Signal leads in a drone must pass between heavy battery packs without being pinched. This part protects them.
- It stands on a 3 mm plate and reaches a 2 mm deck 106 mm above, which it also props up.
- Packs slide in from both sides and stop against it. Their faces are 14 mm apart, centred on the part, from 8 to 99 mm above the plate.
- In plate and deck, on the part's axis, sits a rubber grommet with a 15 mm bore. Its flange is 21 mm across and stands 1.5 mm proud.
- Up to nine leads of 2.5 mm pass through, and their plugs measure 8 x 6 mm.
- At 3 g, a pair of packs pushes sideways with about 150 N, shared by two such parts.
- Tapping screws of 2.9 x 9.5 mm hold it, through plate and deck.
- 30 a year.

A closed shaft with solid ends and a hollow middle would need cores in a mould. Thirty a year don't pay for one, so it is printed in PA12.

The outside is 14 x 42 mm, which fills the gap between the packs and gives them a broad stop. Side walls of 1.2 mm leave 11.6 mm inside. The nine leads bundle to about 9 mm square, and the plugs pass too.

At each end, two solid blocks 9 mm long and 12 mm high take tapping screws through plate and deck, 16.5 mm either side of the axis. The 2.3 mm pilot holes are blind, 9 mm deep, so no screw tip reaches the leads. Between the blocks the way stays 24 mm long.

A relief 23 mm long and 2 mm deep crosses each end face. It clears the grommet's flange, so the duct sits flat.

The part in build123d (millimetres):

```python
"""Loom duct. Stands between the inner packs: their stop, a closed way for the leads from the deck to the plate, and a prop for the deck.

z = 0 lies at mid-height, 53 mm above the plate; the packs come in along x.
"""

from build123d import *

SIDES = (-1, 1)
TAPPING_PILOT = 2.3
THICK = 3
PACK_GAP = 14
DECK_POST_H = 106
DUCT_L, DUCT_WALL, DUCT_SCREW_Y, DUCT_BOSS, DUCT_RELIEF = 42, 1.2, 16.5, (9, 12), (23, 2)  # boss: length, height; the relief clears a grommet
DUCT_SCREWS = [(0, end * DUCT_SCREW_Y) for end in SIDES]

boss_l, boss_h = DUCT_BOSS
ends = [(0, 0, side * DECK_POST_H / 2) for side in SIDES]
with BuildPart() as part:
    with BuildSketch():
        RectangleRounded(PACK_GAP, DUCT_L, 3)
    extrude(amount=DECK_POST_H / 2, both=True)
    Box(PACK_GAP - 2 * DUCT_WALL, DUCT_L - 4 * DUCT_WALL, DECK_POST_H - 2 * boss_h, mode=Mode.SUBTRACT)
    Box(PACK_GAP - 2 * DUCT_WALL, DUCT_L - 2 * boss_l, DECK_POST_H, mode=Mode.SUBTRACT)
    with Locations(*ends):
        Box(PACK_GAP, DUCT_RELIEF[0], 2 * DUCT_RELIEF[1], mode=Mode.SUBTRACT)
        with Locations(*DUCT_SCREWS):
            Cylinder(TAPPING_PILOT / 2, 2 * (boss_h - THICK), mode=Mode.SUBTRACT)  # blind

result = part.part
```
